- Closes the rear end of a 16 mm air cylinder.
- It goes into a 17 mm seat from the rear. The seat is 6.6 mm deep and ends in a 30 degree cone down to 16 mm.
- A 17 x 1 mm circlip holds it; the circlip's inner face is 2.2 mm inside the cylinder's end.
- An O-ring, 14 x 1.5 mm, seals it in the seat.
- The piston stops 9.3 mm from the cylinder's end, runs up to 2 mm further in a hard blow, and must not touch the cap.
- Proof pressure 1.05 MPa, which is 238 N on the cap; 0.7 MPa in use.
- Dry air, indoors. 4,000 a year, at low cost.

With 238 N at most to carry, a plastic cap will do, and at 4,000 a year moulding gives it in one step. I choose acetal.

The cap is 4.7 mm long. It reaches from the circlip just into the seat's cone, where its bevelled edge stops it, and leaves 2.4 mm to the piston.

Thick plastic sinks as it cools, so the piston side is cored out. That leaves a 2.1 mm floor and a wall of 1.5 to 1.6 mm under the O-ring groove. Taken as a freely supported disc, the floor sees 1.24 × 1.05 × (5.7/2.1)² = 10 MPa, which is low for acetal.

The groove is 14.6 mm across, which leaves 1.2 mm for the 1.5 mm cord. Two slides form it, so its flanks lean 3 degrees. The gate is in the middle of the outer face, clear of sealing edge and circlip.

The model, in build123d:

```python
"""Head cap. Its origin is on the face toward the piston, which is cored out."""

from math import radians, tan
from build123d import *

ORING_GROOVE_D = 14.6
ORING_GROOVE_W = 2
CAP_D, CAP_L, CAP_GROOVE_AT, CAP_BEVEL = 16.8, 4.7, 1.3, 0.4
CAP_WALL, CAP_FLOOR, CAP_ROOT, CAP_CORE_R, CAP_DRAFT = 1.6, 2.1, 0.5, 1, 3


def outline(corners):
    """A sketch through corners (u, v), or (u, v, radius) where they are rounded."""
    with BuildSketch() as sketch:
        Polygon(*[c[:2] for c in corners], align=None)
        for u, v, radius in (c for c in corners if len(c) == 3):
            fillet(sketch.vertices().sort_by_distance((u, v, 0))[0], radius)
    face = sketch.sketch.face()
    return face if face.normal_at().Z > 0 else -face


def half_section(*corners):
    """The section of a round piece on the z axis, through corners (diameter, z)."""
    return Plane.XZ * outline([(c[0] / 2, *c[1:]) for c in corners])


lean, rear = tan(radians(CAP_DRAFT)), CAP_GROOVE_AT + ORING_GROOVE_W
flank, room, deep = lean * (CAP_D - ORING_GROOVE_D) / 2, ORING_GROOVE_D - 2 * CAP_WALL, CAP_L - CAP_FLOOR
with BuildPart() as cap:
    revolve(half_section((room + 2 * lean * deep, 0), (CAP_D - 2 * CAP_BEVEL, 0), (CAP_D, CAP_BEVEL), (CAP_D, CAP_GROOVE_AT - flank),
                         (ORING_GROOVE_D, CAP_GROOVE_AT, CAP_ROOT), (ORING_GROOVE_D, rear, CAP_ROOT), (CAP_D, rear + flank),
                         (CAP_D, CAP_L), (0, CAP_L), (0, deep), (room, deep, CAP_CORE_R)), Axis.Z)

result = cap.part
```
